If the cross slide of a palletizer overruns, its shock absorber must meet something solid on the girder beside it, and this piece is that target. Take the lower outer edge of the girder, a tube 80 mm high with corners of 6 mm radius, as the datum, as though it were sharp: the absorber's button, 22 mm across, arrives along the girder with its centre 25 mm outward and 16 mm below. It brings up to 4 kN. The slide's top plate passes 42 mm below the edge, and nothing may touch it. Two stops serve each machine, 80 a year, in a dusty hall.

The target lies beside and below the girder, so a bar on the girder's side wall that hangs past its lower edge reaches it. I saw it from 40 x 20 mm S235 flat, 100 mm long, and weld it on. It needs no holes.

The 40 mm width stands outward from the wall and covers the button from 14 to 36 mm. The bar hangs 36 mm below the edge, so the button lands fully on it and the slide still passes with 6 mm to spare. Of the other 64 mm, the lowest 6 mm stand off the girder's rounded corner, and 58 mm lie against the wall for the weld.

The 20 mm thickness lies in the direction of the blow. Where the bar first touches the wall, 6 mm above the girder's edge, 4 kN x 22 mm / 2,667 mm3 = 33 MPa. Outward from the wall, over the 58 mm that touch it, 4 kN x 25 mm / 3,867 mm3 = 26 MPa.

The part in OpenSCAD (millimetres):

```openscad
// Y stop.

$fn = 96;

STOP_T = 20;
STOP_W = 40;
Y_STOP_H = 100;

// From the middle of the foot of its +x face, which the absorber meets. The girder's wall is at y = -20, and its lower edge at z = 36.
module stop_bar(height) {
    translate([-STOP_T, -STOP_W / 2, 0])
        cube([STOP_T, STOP_W, height]);
}

stop_bar(Y_STOP_H);
```
